- Purpose: lower half of the pod under a drone's motor. It houses and cools the motor controller, and carries the spray nozzle's stalk.
- Datum: where rotor axis and arm axis cross; x outward, z up. Items marked * lie in a frame leaned 4 degrees inward with the rotor.
- Upper half: its four M3 posts end at z = 3, at x -20 and 22, y ±47; its rim is at z = 8, with a 2 mm gasket band to be squeezed to 1.6.
- Arm tube: 30 mm, with a rubber collar of 33 mm at x -58 to -52.
- Board*: 86 x 52, underside at z -36.5, M3 screws at x -45 and 29, y ±20.5.
- Six transistors, 32 A steady, over a soft pad of 24 x 32 x 2 at x = 1*, squeezed by 0.4.
- Stalk*: flat seat at z -43, M3 screws at y ±18. Antenna*: M5 at x 38, on half of the pods; on the others a screw with an O-ring shuts its hole.
- Two 4 mm leads leave towards the arm at y ±6.5, z -25.
- Rotor downwash, rain and hosing. 20,000 a year.

Heat and sealing decide this part. A380 carries the heat out through the wall and die-casts at 2 mm, which suits 20,000 a year. A raised pedestal stands at z = -38.1, so the board's screws squeeze the pad from 2 to 1.6 mm. Six tapered fins stand out from each side wall in the downwash, four of them in line with the pad.

The upper half's posts seat on the shelf at z = 3, metal to metal. The rim then stops at 6.4, and the gasket gets its 1.6 mm whatever the screw torque. The notch for the tube's collar flares at 3.5 degrees, so that the die halves can shut along it.

Floor, pedestal and bosses lean with the rotor, and the stalk hangs in line with it. The leads leave through 8 mm holes with grommets. The threads for board and stalk pass through the floor, so the screws' locking patches have to seal them. The antenna's M5 thread opens into the case too, and only the antenna's shoulder shuts it. The four closing screws' holes are shut only by metal faces. All three need a hose test.

The part in build123d (millimetres):

```python
"""Controller case."""

import math
from collections import namedtuple
from functools import cache
from build123d import *

DRAFT = 1
SINK = 0.5
SHUT_OFF = 3.5
CUT = Mode.SUBTRACT
PITCH = {3: 0.5, 4: 0.7, 5: 0.8}
CLEAR = {3: 3.4, 4: 4.5, 5: 5.5}
SIDES = (-1, 1)
ROTOR_LEAN = 4
POD_SEAM = 8
POD_SHELF = 1
POD_FLOOR = -43
POD_WALL = 2
SEAM_GAP = 1.6
COLLAR_SEAT = 33
POD_SCREWS = [(x, s * 47) for x in (-20, 22) for s in SIDES]
FINS_X = (-30, -10, -2.5, 5, 12.5, 31)
ESC_X = -8
ESC_Z = -36.5
ESC_HOLES = [(x, s * 20.5) for x in (-37, 37) for s in SIDES]
BRIDGE_X = 9
ANTENNA_X = 38
LAMP_LEAD_Z = -25
LEAD_WAY = 8
LEAD_Y = 6.5
PAD_X, PAD_SIZE, PAD_SQUEEZE = ESC_X + BRIDGE_X, (24, 32, 2), 0.4  # under the transistors
STALK_SCREW_Y = 18


def sin(a):
    return math.sin(math.radians(a))


def tan(a):
    return math.tan(math.radians(a))


def oblong(x0, x1, y0, y1, r=0):
    return [(x0, y0, r), (x1, y0, r), (x1, y1, r), (x0, y1, r)]


def centred(half_x, half_y, r=0, at=(0, 0)):
    return oblong(at[0] - half_x, at[0] + half_x, at[1] - half_y, at[1] + half_y, r)


def mirrored(half):
    """A whole outline from its corners on +y, listed from +x to -x."""
    return [*half, *((p[0], -p[1], *p[2:]) for p in half[::-1])]


def inset(points, by):
    """The outline of corners (x, y, radius), moved inward."""
    spots = [Vector(p[0], p[1]) for p in points]
    hand = math.copysign(1, sum(spots[k - 1].cross(p).Z for k, p in enumerate(spots)))
    moved = []
    for k, p in enumerate(spots):
        a, b = (p - spots[k - 1]).normalized(), (spots[(k + 1) % len(spots)] - p).normalized()
        q = p + Vector(-a.Y - b.Y, a.X + b.X) * (hand * by / (1 + a.dot(b)))
        r = points[k][2] if len(points[k]) > 2 else 0
        moved.append((q.X, q.Y, r and max(r - by * math.copysign(1, hand * a.cross(b).Z), 0.3)))
    return moved


def sketch(points, z=0):
    """A face through corners (x, y, radius) at height z, which may be a slope: ((x, z), (x, z))."""
    (xa, za), (xb, zb) = z if isinstance(z, tuple) else ((0, z), (1, z))
    spots = [Vector(p[0], p[1], za + (zb - za) * (p[0] - xa) / (xb - xa)) for p in points]
    bends = []
    for k, p in enumerate(spots):
        r = points[k][2] if len(points[k]) > 2 else 0
        a, b = (spots[k - 1] - p).normalized(), (spots[(k + 1) % len(spots)] - p).normalized()
        half = a.get_angle(b) / 2
        bends.append((p + a * (r / tan(half)), p + (a + b).normalized() * (r / sin(half) - r), p + b * (r / tan(half))) if r else (p,))
    edges = []
    for k, bend in enumerate(bends):
        if (bend[0] - bends[k - 1][-1]).length > 1e-6:
            edges.append(Edge.make_line(bends[k - 1][-1], bend[0]))
        if len(bend) == 3:
            edges.append(Edge.make_three_point_arc(*bend))
    return Face(Wire(edges))


def prism(points, z0, z1, on=Plane.XY, mode=Mode.ADD):
    """An outline extruded straight."""
    return extrude(on * sketch(points, z0), z1 - z0, dir=on.z_dir, mode=mode)


def pad(points, z0, z1, on=Plane.XY, mode=Mode.ADD, draft=DRAFT):
    """An outline extruded with draft: full size at z0."""
    return loft([on * sketch(points, z0), on * sketch(inset(points, abs(z1 - z0) * tan(draft)), z1)], ruled=True, mode=mode)


def turned(profile, at=((0, 0),), on=Plane.XY, mode=Mode.ADD):
    """A profile of (r, z, corner radius) revolved about z, at each place."""
    solid = Solid.revolve(Plane.XZ * sketch(profile), 360, Axis.Z)
    return add([on * (Pos(*p) * solid) for p in at], mode=mode)


def boss(d, z0, z1, at=((0, 0),), on=Plane.XY, mode=Mode.ADD, draft=DRAFT):
    """Round bosses or cored holes: d across at their tip z1, wider toward z0."""
    return turned([(0, z0), (d / 2 + abs(z1 - z0) * tan(draft), z0), (d / 2, z1), (0, z1)], at, on, mode)


Bore = namedtuple("Bore", "at along d depth kind", defaults=["drill"])  # kind: drill, sink, ream or tap; depth at full diameter
UP, DOWN = (0, 0, 1), (0, 0, -1)


def bores(points, z, along, d, depth, kind="drill", on=Plane.XY):
    return [Bore(on.from_local_coords((*p, z)), on.from_local_coords(along) - on.origin, d, depth, kind) for p in points]


def drilled_size(hole):
    """Diameter and full-diameter depth of the drill that opens a hole."""
    if hole.kind == "tap":
        return hole.d - PITCH[hole.d], hole.depth + 2 * PITCH[hole.d]
    return (round(hole.d - 0.3, 1), hole.depth + 1) if hole.kind == "ream" else (hole.d, hole.depth)


def drill(holes):
    tools = []
    for hole in holes:
        d, depth = drilled_size(hole)
        mouth = [(d / 2 + SINK, 0), (d / 2, SINK)] if hole.kind == "sink" else [(hole.d / 2, 0)]
        step = [(d / 2, hole.depth), (d / 2, depth)] if d < hole.d else []
        profile = [(0, 0), *mouth, (hole.d / 2, hole.depth), *step, (0, depth + d / 2 / tan(59))]
        tools.append(Plane(hole.at, z_dir=hole.along) * Solid.revolve(Plane.XZ * sketch(profile), 360, Axis.Z))
    add(tools, mode=CUT)


LEAN = Plane(Rot(0, -ROTOR_LEAN, 0))
POD_PLAN = mirrored([(68, 22, 12), (34, 56, 40), (-58, 56, 44)])
TROUGH_PLANS = [mirrored([(66, 19, 8), (46, 38, 14), (-56, 38, 24)]), mirrored([(64, 15, 8), (46, 31, 14), (-56, 31, 16)]),
                mirrored([(34, 20, 8), (27, 29, 6), (-56, 29, 12)])]
LEAN_DRAFT = ROTOR_LEAN + 2


def trough(wall):
    upper, knee, floor = TROUGH_PLANS
    faces = [sketch(inset(upper, wall), POD_SHELF + wall), LEAN * sketch(inset(knee, wall), -28 + 0.6 * wall), LEAN * sketch(inset(floor, wall), POD_FLOOR + wall)]
    return Solid.make_loft([f.outer_wire() for f in faces], ruled=True)


ESC_SCREWS = [(ESC_X + x, y) for x, y in ESC_HOLES]
CASE_BACK = -54.5  # its wall at the lamp's lead
STALK_SCREWS = [(0, s * STALK_SCREW_Y) for s in SIDES]
CASE_RIM, NOTCH_R = POD_SEAM - SEAM_GAP, COLLAR_SEAT / 2
TUBE_NOTCH = [(s * (NOTCH_R + z * tan(SHUT_OFF)), z, r) for s, z, r in ((-1, POD_SEAM, 0), (-1, -NOTCH_R, NOTCH_R - 0.1), (1, -NOTCH_R, NOTCH_R - 0.1), (1, POD_SEAM, 0))]
PEDESTAL = ESC_Z - PAD_SIZE[2] + PAD_SQUEEZE
CASE_LEADS = [(s * LEAD_Y, LAMP_LEAD_Z) for s in SIDES]  # lamp, valve


@cache
def controller_case_casting():
    with BuildPart() as part:
        for x in FINS_X:
            reach = 46 if abs(x) > 20 else 52
            loft([sketch(centred(1.5, reach, at=(x, 0)), POD_SHELF), sketch(centred(1.2, 39, at=(x, 0)), -14), sketch(centred(0.9, 28, at=(x, 0)), -32)], ruled=True)
        pad(POD_PLAN, CASE_RIM, POD_SHELF, draft=1.5)
        add(trough(0))
        boss(10, -30, POD_FLOOR, [(ANTENNA_X, 0)], LEAN, draft=6)
        pad(inset(POD_PLAN, POD_WALL), CASE_RIM, POD_SHELF + POD_WALL, mode=CUT, draft=3)
        add(trough(POD_WALL), mode=CUT)
        boss(6, POD_FLOOR + 1, ESC_Z, ESC_SCREWS, LEAN, draft=6)
        pad(centred(PAD_SIZE[0] / 2 + 0.5, PAD_SIZE[1] / 2 + 0.5, 2, (PAD_X, 0)), POD_FLOOR + 1, PEDESTAL, LEAN, draft=LEAN_DRAFT)
        boss(6, POD_FLOOR + 1, PEDESTAL, STALK_SCREWS, LEAN, draft=LEAN_DRAFT)
        prism(TUBE_NOTCH, -70, -45, Plane.YZ, CUT)
    return part.part


CASE_HOLES = [*bores(POD_SCREWS, POD_SHELF + POD_WALL, DOWN, CLEAR[3], 3), *bores(ESC_SCREWS, ESC_Z, DOWN, 3, 8, "tap", LEAN),
              *bores(STALK_SCREWS, POD_FLOOR, UP, 3, 6, "tap", LEAN),
              *bores([(ANTENNA_X, 0)], POD_FLOOR, UP, 5, 10, "tap", LEAN), *bores(CASE_LEADS, CASE_BACK - 1, UP, LEAD_WAY, 4.5, on=Plane.YZ)]

with BuildPart() as part:
    add(controller_case_casting())
    drill(CASE_HOLES)

result = part.part
```
